The tub that lines the upper cargo bay of a hotel delivery robot, and keeps food and spills away from the works behind.

Datum: robot's centre on the floor, guest's side toward -y.
- Bay mouth: a sleeve that ends at y -140, there 322.6 wide and 317.6 high outside, corners 21, centred on z 802.5. It widens to the front at 1 degree. The tub must close round it without screws.
- Shelf below: top face at z 630, from y -140 to 140. Screw heads, 7.6 across and 2.2 high, stand on it at x ±34.5 and ±83.
- Back plate: front face at y 147, with 3.9 holes for 3.5 tapping screws at x ±110, z 732.5 and 872.5.
- Room: x ±166, z 630 to 965, where screw ends hang from the top plate; above z 949 only x ±162.5. It is pushed in from behind.
- Drip tray: 306 x 330 and 14 high, on 2.8 mm runners that stand on the tub's floor. It lies from y -207 to 123, and lifts out for washing.
- Load: 10 kg of cargo, three times that over sills.
- It must wipe clean.
- Needed: 2,000 a year.

A smooth, seamless tub that wipes clean is a moulding: ABS, 2.5 mm thick, ejected along its depth. Its 1 degree of draft follows the sleeve's own taper.

The front edge starts at y -146 and laps 6 mm over the sleeve with 0.3 mm of play, so it needs no fastening there. The long corners are rounded to at least 16 mm, and the rear edges to 12 mm outside, so a cloth reaches everywhere.

The draft makes the floor fall 4.8 mm to the front, so what runs down the walls past the drip tray gathers at the lap. Its 0.3 mm gap alone would let that seep through, on to a door motor below. So just before the tub is pushed in, a 3 mm bead of neutral silicone is laid under the sleeve and round its lower corners, 3 mm from its end. The tub's front edge wipes the surplus forward, out of the bay. A spill then stands behind the sleeve's end, up to 2.8 mm deep, until it is wiped up with the tray out. To take the tub out again, the bead must be cut, and a new one laid.

The cargo's weight shouldn't hang on the mouth. Two runners under the floor, at x ±90, stand on the shelf from the front edge to y 0. They narrow from 4 to 1.4 mm toward the rear so that they leave the mould. Four bosses, 10 mm long, carry the rear on the back plate.

The sprue enters in the middle of the back, where its stub stays hidden in the same 10 mm gap.

The part in build123d (millimetres):

```python
"""Upper liner."""

import math
from build123d import *

HALF_D = 245
THIN_WALL = 2.5
DRAFT = 1
THIN_COVE = THIN_WALL / 2
DOOR_GAP, DOOR_STEP, DOOR_RIM = 2, 16, 13
GUARD_INSET = DOOR_STEP + DOOR_RIM + DOOR_GAP
GUARD_T = 2
FASCIA_INSET = GUARD_INSET + GUARD_T + DOOR_GAP
BAY_W, BAY_R, BAY_Z = 320, 20, {"upper": (645, 960), "lower": (296, 541)}
BAY_FRONT = FASCIA_INSET - HALF_D
LINER_Y = (-146, 137)
LINER_PLAY = 0.3  # sealed with silicone under the sleeve and round its lower corners
LINER_BOSSES, RUNNER_X, SPRUE_D = [(x, z) for x in (-110, 110) for z in (-70, 70)], (-90, 90), 5
SHELF_Z = 630
BACK_Y = 147
BOSS = {2.9: (6.4, 2.3), 3.5: (7.4, 2.8), "insert": (9.6, 5)}  # moulded bosses: outside at the tip, hole
X, Y, Z = Vector(1, 0, 0), Vector(0, 1, 0), Vector(0, 0, 1)
UP = (Align.CENTER, Align.CENTER, Align.MIN)


def tan(degrees):
    return math.tan(math.radians(degrees))


def facing(origin, normal=Z, x_dir=None):
    """A plane through origin; its x is the product's x, or y where that is the normal."""
    return Plane(origin, x_dir if x_dir is not None else Y if abs(Vector(normal).X) > 0.9 else X, normal)


def rods(plane, spots, d, length, both=False):
    """Cylinders that stand on a plane: holes, once they are subtracted."""
    with BuildPart() as part:
        with BuildSketch(plane):
            with Locations(*spots):
                Circle(d / 2)
        extrude(amount=length, both=both)
    return part.part


def cone(plane, d, length, taper, edge=0):
    """A cone of diameter d on the plane, which widens by taper along its normal; its rim on the plane may be rounded."""
    with BuildPart() as part:
        with Locations(plane):
            Cone(d / 2, d / 2 + length * tan(taper), length, align=UP)
        if edge:
            fillet(part.faces().sort_by_distance(plane.origin)[0].edges(), edge)
    return part.part


def frustum(plane, width, height, radius, length, taper):
    """A rounded rectangle on the plane, which widens by taper along its normal."""
    more = length * tan(taper)
    with BuildPart() as part:
        with BuildSketch(plane if taper < 0 else plane.offset(length)):
            RectangleRounded(width + 2 * max(more, 0), height + 2 * max(more, 0), radius + max(more, 0))
        extrude(amount=length if taper < 0 else -length, taper=abs(taper))
    return part.part


def bay(door, grow, y0, y1):
    """The room of a bay from y0 to y1, larger by grow all round; it narrows to the rear by the draft."""
    (z0, z1), g = BAY_Z[door], grow - (y0 - BAY_FRONT) * tan(DRAFT)
    return frustum(facing((0, y0, (z0 + z1) / 2), Y), BAY_W + 2 * g, z1 - z0 + 2 * g, BAY_R + g, y1 - y0, -DRAFT)


def liner_body(door, wall=0):
    with BuildPart() as part:
        add(bay(door, 2 * THIN_WALL + LINER_PLAY - wall, LINER_Y[0] - (1 if wall else 0), LINER_Y[1] - wall))
        fillet(part.faces().sort_by(Axis.Y)[-1].edges(), 12 - wall)
    return part.part


def liner_screws(door):
    return [(x, sum(BAY_Z[door]) / 2 + z) for x, z in LINER_BOSSES]


door = "upper"
seat_z = SHELF_Z

with BuildPart() as tub:
    add(liner_body(door))
    for x in RUNNER_X:
        with BuildSketch(Plane.XY.offset(seat_z)):
            Polygon((x - 2, LINER_Y[0]), (x + 2, LINER_Y[0]), (x + 0.7, 0), (x - 0.7, 0), align=None)
        extrude(amount=BAY_Z[door][0] + 10 - seat_z)
        fillet(tub.edges(Select.NEW), THIN_COVE)
    for x, z in liner_screws(door):
        add(cone(facing((x, BACK_Y, z), -Y), BOSS[3.5][0], BACK_Y - LINER_Y[1] + 1, DRAFT))
    add(cone(facing((0, BACK_Y, sum(BAY_Z[door]) / 2), -Y), SPRUE_D, BACK_Y - LINER_Y[1] + 1, DRAFT))  # stub of the sprue
    add(liner_body(door, THIN_WALL), mode=Mode.SUBTRACT)
    add(rods(Plane.XZ.offset(-BACK_Y), liner_screws(door), BOSS[3.5][1], BACK_Y - LINER_Y[1]), mode=Mode.SUBTRACT)

result = tub.part
```
